Four 20 mm guide posts carry a robot's lift plate on ball bushes, and something on top of each post must stop the plate at the upper end of its travel. The post's end is flat, with an M8 thread 15 mm deep. The rising bush brings a soft ring, 20.5 mm inside and 30 mm outside, up against the stop. The bush's end face is recessed by about 1 mm inside a diameter of 27.2 mm, so it backs only the outer 1.4 mm of the ring's width. When the lift is lowered, the underside of a cover comes down to 13 mm above the post's end, and it can sink another 2 mm. A stop normally takes 1.25 kN, and 6.8 kN if the motor's current limit fails. The lift is greased and indoors. 800 a year.

The stop is a thick disc screwed to the post. Its 30 mm diameter matches the soft ring, so that it covers the outer 1.4 mm, where the bush backs the ring and most of the load comes through.

The height is a compromise between strength and the cover above. At 8 mm the disc leaves 5 mm, or 3 mm after the extra travel. A raised screw head would use that up, so the M8 is countersunk: the cone is 4.5 mm deep and 3.5 mm of straight hole remains under it. An M8x20 screw then enters the post by 12 mm.

With all 6.8 kN on that outer edge, about 7.3 mm outside the circle on which the screw head bears, the moment round the ring is 6,800 × 7.3 / (2π) = 7,900 N mm, or 7.9 N m. With the countersink taken off, that gives roughly 165 MPa at the hole, which S235 bears without hardening.

The disc is laser cut from plate, countersunk and zinc plated. It needs no turned faces, because the soft ring evens out the contact.

The part in OpenSCAD (millimetres):

```openscad
// Stop washer.

$fn = 96;

CLEARANCE = 9;  // M8, ISO 273, medium
SUNK_HEAD = 2.24;  // ISO 10642, times the thread
STOP_WASHER_D = 30;  // on one M8; each bears 6.8 kN, its share of the motor's peak with no current limit
STOP_WASHER_T = 8;
THREAD = 8;
eps = 0.01;

// 90 degree cone, d across at height z.
module countersink(d, z, deepest = 4.5) {
    depth = min(d / 2 - 1, deepest);
    translate([0, 0, z - depth])
        cylinder(h = depth + eps, r1 = d / 2 - depth, r2 = d / 2 + eps);
}

module sunk_hole(thread, z0, z1) {
    translate([0, 0, z0 - eps])
        cylinder(h = z1 - z0 + 2 * eps, d = CLEARANCE);
    countersink(SUNK_HEAD * thread, z1);
}

// the upper hard stop
module stop_washer() {
    difference() {
        cylinder(h = STOP_WASHER_T, d = STOP_WASHER_D);
        sunk_hole(THREAD, 0, STOP_WASHER_T);
    }
}

stop_washer();
```
